A robot thumb's tip has a replaceable rubber pad with a touch film under it, and this piece holds both to the metal tip, so that they come off together. Taking the tip's end pivot as datum, the metal ends in two flats: from 11 mm in front of the axis at 4.5 mm out, to the axis at 9 mm out, then to 10 mm behind it at 32 mm out. An M1.6 screw crosses the tip 5.6 mm behind the axis and 11 mm out, through a 1.7 mm slot between the tip's halves. The film is 10 mm wide and 0.2 mm thick, needs a flat face and at least 2 mm of rubber over its middle, bends over the nose, and sends its tail back round the near end; the pad's surface lies 8 mm in front of the axis at 12 mm out and 2.8 mm at 25 mm. A pinch presses with 18 N. Make 200 a year.

The pinch should press the carrier onto metal and leave the screw only to hold it. I make it a solid wedge whose back lies on the long flat of the tip, so the 18 N goes straight through.

Its front face leans back 21°, following the pad's surface. That leaves roughly 2.5 to 3.7 mm of rubber over the film's middle. The body is 11.6 mm wide, which gives the film a 0.8 mm margin on each side and leaves the rest of the tip's width for rubber that grips the carrier's flanks. At the nose the face turns 60°, so the film can follow it round. A sharp edge there would crease the film: a bend wants a radius of at least six times the film's thickness, 1.2 mm. So I round that edge to 1.5 mm. The near end stops 8.3 mm from the pivot, and the film's tail turns back there. A sharp front edge would crease the tail as well, so it too is rounded to 1.5 mm. That takes 2.2 mm off the flat face, and the film must start beyond it: its designer is asked to start it 10.4 mm from the pivot. The pad's designer is asked to let the rubber follow both rounds, so that no hollow stays under it.

A 1.65 mm keel reaches into the slot. Its 3.6 mm eye has a 1.65 mm hole for the screw and about 1 mm of metal round it. A keel as thick as the slot is wide would have no play, and one milled slightly thick would jam or hold the tip's halves apart. At 1.65 mm, within 0.03 mm, it keeps at least 0.02 mm of play in a slot of 1.7 mm; the tip's designer is asked to let the slot come out no narrower. Wedge and keel are milled from one block of 6061-T6, which is ample for this load and needs no tooling at 200 a year.

The part in build123d (millimetres):

```python
"""Thumb tip carrier."""

import math
from collections import namedtuple
from build123d import *

PILOT = 0.05  # play of the keel in its slot, and of the screw in the keel's eye
PIN = 2
TIP_CLAMP_SEAT = 4
TipPad = namedtuple("TipPad", "edge land core")
THUMB_TIP_PAD = TipPad([(-11, 4.5), (0, 9), (10, 32)], [(-6.2, 7.5), (0.4, 25)], 5.8)
KEEL, KEEL_EYE, TIP_CARRIER_Z = 1.7, 3.6, 8.3  # width of the slot between the halves that takes the carrier's keel; the keel's eye; the carrier begins at this height
FILM_BEND = 1.5  # radius of the edges that the film and its tail bend over; under 1.2 they would crease


def polar(radius, angle, centre=(0, 0)):
    """A point of the side view."""
    return centre[0] - radius * math.sin(math.radians(angle)), centre[1] + radius * math.cos(math.radians(angle))


SPRING_PIN = polar(5.5, -124)
THUMB_LINK_PIN = polar(6, 72)
THUMB_TIP_SCREWS = [(5.6, 11)]
THUMB_TIP_DOWEL = (7, 17)
ADD = Mode.ADD
CUT = Mode.SUBTRACT
FAR = 60
ALL = (-FAR, FAR)
AXES = {"x": (Plane.YZ, 1), "y": (Plane.XZ, -1), "z": (Plane.XY, 1)}


def sketch_plane(axis, at):
    plane, way = AXES[axis]
    return plane.offset(way * at)


def raise_sketch(sketch, axis, span, mode):
    extrude(sketch, amount=span[1] - span[0], dir=[float(axis == a) for a in "xyz"], mode=mode)


def prism(axis, span, points, mode=ADD, radius=0):
    with BuildSketch(sketch_plane(axis, span[0])) as outline:
        Polygon(*points, align=None)
        if radius:
            fillet(outline.vertices(), radius)
    raise_sketch(outline.sketch, axis, span, mode)


def box_points(across, up):
    return [(across[0], up[0]), (across[1], up[0]), (across[1], up[1]), (across[0], up[1])]


def block(axis, span, across, up, mode=ADD, radius=0):
    prism(axis, span, box_points(sorted(across), sorted(up)), mode, radius)


def rounds(axis, span, centres, d, mode=ADD):
    with BuildSketch(sketch_plane(axis, span[0])) as circles:
        with Locations(*centres):
            Circle(d / 2)
    raise_sketch(circles.sketch, axis, span, mode)


def oblong(axis, span, a, b, d, mode=ADD):
    with BuildSketch(sketch_plane(axis, span[0])) as slot:
        with Locations(((a[0] + b[0]) / 2, (a[1] + b[1]) / 2)):
            SlotCenterToCenter(math.dist(a, b), d, rotation=math.degrees(math.atan2(b[1] - a[1], b[0] - a[0])))
    raise_sketch(slot.sketch, axis, span, mode)


Closing = namedtuple("Closing", "screws seat pins dowels trunnions studs pad tight", defaults=((), (), (), None, ()))
THUMB_TIP_CLOSING = Closing(THUMB_TIP_SCREWS, TIP_CLAMP_SEAT, {PIN: [THUMB_LINK_PIN, SPRING_PIN]}, [THUMB_TIP_DOWEL])


def nose_end(pad):
    return pad.land[1][0] + 12, pad.land[1][1] + 2


def behind_edge(pad, mode):
    prism("x", ALL, [(-FAR, -FAR), (-FAR, pad.edge[0][1]), *pad.edge, (FAR, pad.edge[-1][1]), (FAR, -FAR)], mode)


def tip_core(pad):
    (start, start_z), (nose, nose_z) = pad.land
    prism("x", (-pad.core, pad.core), [(start, 0), (start, start_z), (nose, nose_z), nose_end(pad), (nose_end(pad)[0], 0)])


def keel(closing, span, play, mode):
    """From the hollow of a tip's edge to its closing screw."""
    oblong("x", span, polar(6.5, 45, closing.screws[0]), closing.screws[0], KEEL_EYE + 2 * play, mode)


pad = THUMB_TIP_PAD
closing = THUMB_TIP_CLOSING

with BuildPart() as part:
    tip_core(pad)
    behind_edge(pad, CUT)
    block("x", ALL, ALL, (-FAR, TIP_CARRIER_Z), CUT)
    (start, start_z), (nose, nose_z) = pad.land
    inward = Axis((0, 0, 0), (0, nose_z - start_z, start - nose))  # square to the front face, whose two edges across the tip come first along it
    fillet(part.edges().filter_by(Axis.X).sort_by(inward)[:2], FILM_BEND)
    keel(closing, ((PILOT - KEEL) / 2, (KEEL - PILOT) / 2), 0, ADD)
    rounds("x", ALL, closing.screws, 1.6 + PILOT, CUT)

result = part.part
```
